- Job: carry one side of a router's table between the base's end plates.
- The plates' facing sides are 1450 apart, and the piece joins them.
- On its top face lies a levelling strip, 50 wide, from 8 to 1148 behind the front plate. Its M5 screws stand on the centre line at 38, 278, 578, 878 and 1118.
- A moving beam passes 86 below the top face. A moving saddle passes 82 to one side of the centre line.
- Worst load: 1000 N at mid-length, all on this piece.
- The strip is milled level in place, so the top need not be exact.
- Quantity: 400 a year. Indoors, dusty.

Box tube, 80 x 40 with a 5 mm wall, lies flat. The 80 mm width gives the 50 mm strip a seat between the rounded corners, and the 40 mm height leaves 46 mm above the passing beam.

With hinged ends, 1000 N gives 1000 x 1450 / 4 = 363 N m and about 29 MPa, low for S235. Sag matters more: 1.2 mm hinged, 0.3 mm with rigid ends. The welds put it between the two.

The 5 mm wall also gives the five M5 threads their full diameter in depth, so no inserts are needed. The tube is sawn to 1450 mm, and the threads are cut after welding, when heat can no longer move them. The plates close both ends, so a 3 mm pilot for the middle thread is drilled before welding, to let the hot air out.

The model, in build123d:

```python
"""Table tube, its centre at the origin: the front plate's face is at y = -725, the top face at z = 20."""

from functools import cache
from build123d import *

UP = (0, 0, 1)
HANGING = (Align.CENTER, Align.CENTER, Align.MAX)
PITCH = {3: 0.5, 4: 0.7, 5: 0.8, 6: 1, 8: 1.25, 10: 1.5, 12: 1.75}
CORE = {3: 2.5, 4: 3.3, 5: 4.2, 6: 5, 8: 6.8, 10: 8.5, 12: 10.2}
STAND_L = 1630
MIDDLE_Y = STAND_L / 2
PLATE_T, PLATE_GAP, PLATE_Y = 10, 50, 20
TUBE_Y = PLATE_Y + 2 * PLATE_T + PLATE_GAP
TUBE_L = STAND_L - 2 * TUBE_Y
TUBE_W = 80
TUBE_H = 40
TUBE_WALL = 5
TUBE_R = 8
TABLE_Y = 68
TABLE_L = 1200
TABLE_MID = TABLE_Y + TABLE_L / 2
STRIP_SCREWS = (-540, -300, 0, 300, 540)


def seats(out, points):
    """Places on a face whose outward normal is out: holes and screws run along -z from them."""
    return [Location(Plane(origin=p, z_dir=out)) for p in points]


def drill(out, points, d, depth):
    with Locations(*seats(out, points)):
        Cylinder(d / 2, depth, align=HANGING, mode=Mode.SUBTRACT)


def tap(out, points, m, depth, blind=False):
    drill(out, points, m, depth)
    if blind:
        drill(out, points, CORE[m], depth + 3 * PITCH[m])


def box_tube(plane, w, h, wall, radius, length):
    with BuildSketch(plane) as section:
        RectangleRounded(w, h, radius)
        RectangleRounded(w - 2 * wall, h - 2 * wall, radius - wall, mode=Mode.SUBTRACT)
    extrude(section.sketch, amount=length / 2, both=True)


def strip_bearer(high):
    with BuildPart() as tube:
        box_tube(Plane.XZ, TUBE_W, high, TUBE_WALL, TUBE_R, TUBE_L)
        tap(UP, [(0, TABLE_MID + y - MIDDLE_Y, high / 2) for y in STRIP_SCREWS], 5, TUBE_WALL)
    return tube.part


@cache
def make_table_tube():
    return strip_bearer(TUBE_H)


result = make_table_tube()
```
